- Keeps a strapped 250 g battery from sliding on a quadcopter's roof plate; 20 N at full thrust.
- Datum: centre of the craft, y forward, on the plate's top face.
- The plate's half-width is 19 at y 25, 21 at 15, 20 at 1, 23 at −16, 19 at −30 and 16 from −38 to −66. On the centre line it ends at −70, and a tie slot at −66.8 must stay open. It has windows, which give nothing to stick to; one of them, on the centre line, widens forward from a point at y 33.
- Screw heads, 5.7 across and 1.65 high, at (±15.25, −29.75); the battery must not rest on them.
- A camera mount in front leaves a notch between its feet, 18 wide, from y 27.5 to 37.7. Two more such screw heads stand on the feet, at (±12.5, 31), with their tops 3.65 above the plate; the battery must not rest on these either.
- No tools or screws to fit it; cheap; damp use.
- One per craft, 1,000 a year.

Grip and cushioning point to rubber, and a self-adhesive strip needs no fastening. A steel-rule die cuts outline and windows in one stroke, the cheapest way to make a flat soft shape.

The thickness is 2. That lifts the battery 0.35 clear of the 1.65 screw heads, and notches in the pad's sides go round them. The two heads on the camera mount's feet stand 1.65 above the pad, so the battery must end behind y 28, which leaves it over 95 of the pad's length.

The outline stays just inside the plate's edge, so the rim isn't peeled off in handling. A tongue runs into the notch of the camera mount. The windows match those of the plate, as rubber over a hole would add weight and no hold. The tongue is the exception: as drawn, its tip covers about 11 mm² of the plate's foremost window and has nothing to stick to there. The die should end the tongue square at y 33. More than 2,000 mm² remains, so 20 N shears the adhesive with less than 0.01 MPa.

The model, in build123d:

```python
"""Battery pad."""

from build123d import *

PAD_T = 2
WINDOW_R = 0.8
WINDOWS = [[(3.9, 28.2), (12.8, 20.5), (6.3, 10.5), (3.9, 11.5)],
           [(11.4, 8.2), (12.3, -2), (15.1, -16), (11.4, -20.7), (5.9, -14.5), (4.2, 0)],
           [(10.2, -34.5), (10.2, -61.5), (8.5, -63.8), (4.7, -59), (4.1, -47)]]
DIAMOND = [(0, -17.7), (6.2, -25), (0, -38.3)]
PAD_OUTLINE = [(0, 37.3, 3), (7.5, 31.6, 2), (9.8, 27.1, 3), (18, 25.4, 3), (20.8, 15, 6), (19.5, 1, 30), (22.9, -16.5, 2),
               (18.8, -22.3, 5), (18, -26.2, 1), (10.5, -26.7, 2.5), (10.5, -32.3, 3), (15.9, -38.5, 3), (15.9, -66.7, 1),
               (11.8, -66.7, 2), (9.5, -68.8, 2), (5.5, -68.8, 3), (2.7, -65.6, 3), (0, -65.6, 0)]


def both(half):
    """The whole of an outline that is symmetric about x = 0."""
    whole = half + [(-x, *rest) for x, *rest in reversed(half) if x]
    return [corner for corner in whole if corner[0] or corner[2:] != (0,)]


def outline(corners, radius=0):
    """A sketch of straights and corner radii; radius is for corners that give none."""
    with BuildSketch(mode=Mode.PRIVATE) as sketch:
        with BuildLine():
            FilletPolyline([c[:2] for c in corners], radius=[c[2] if len(c) > 2 else radius for c in corners], close=True)
        make_face()
    face = sketch.face()
    return face if face.normal_at().Z > 0 else -face


def flipped(corners):
    return [(-x, *rest) for x, *rest in corners]


def battery_windows():
    with BuildSketch(mode=Mode.PRIVATE) as sketch:
        add(outline(both(DIAMOND), WINDOW_R))
        for window in WINDOWS:
            add([outline(window, WINDOW_R), outline(flipped(window), WINDOW_R)])
    return sketch.sketch


with BuildPart() as pad:
    with BuildSketch():
        add(outline(both(PAD_OUTLINE)))
        add(battery_windows(), mode=Mode.SUBTRACT)
    extrude(amount=PAD_T)

result = pad.part
```
